The lifting boom of a workshop crane swings on one bolt at the top of its post. This part joins the boom to that bolt.

- The boom is a square steel tube, 72 mm wide, with a flat underside. The hinge axis lies 20 mm below that underside and runs across the boom.
- The bolt is M20 and bears on its plain shank. It is held by two cheeks, 74 mm apart inside.
- The boom swings from 27° below level to 42° above. The post's cap lies 44 mm below the axis.
- At rated load the bolt pulls the part away from the boom with 33 kN. A proof load of 150% follows.
- Movement is slow, a few swings a day, in a garage.
- Quantity: 2,000 a year.

A piece of 40 mm square bar in S355 puts the axis at the right height without machining: the hole goes through the middle, 20 mm below the face that is welded to the boom.

The block is 72 mm long, as wide as the boom. It fills the space between the cheeks to 1 mm a side, so the bolt is loaded in shear close to both cheeks and hardly bent. The pull on the steel beside the hole is 33,000 / (2 x 9.75 x 72) = 24 MPa, and the bearing pressure 33,000 / (20 x 72) = 23 MPa.

The corners swing on a 28 mm radius and clear the cap by 16 mm.

The bar is sawn, drilled 20.5 mm for the bolt's shank, tumbled, then welded and powder coated with the boom.

The model, in OpenSCAD:

```openscad
// Pivot block.

$fn = 96;

boom_tube = 72;
pivot_hole = 20.5;                              // for the M20 bolt that bears on its plain shank
block = 40;                                     // square bar that the block is sawn from

eps = 0.01;

difference() {
    cube([block, block, boom_tube], center = true);
    cylinder(d = pivot_hole, h = boom_tube + 2 * eps, center = true);
}
```
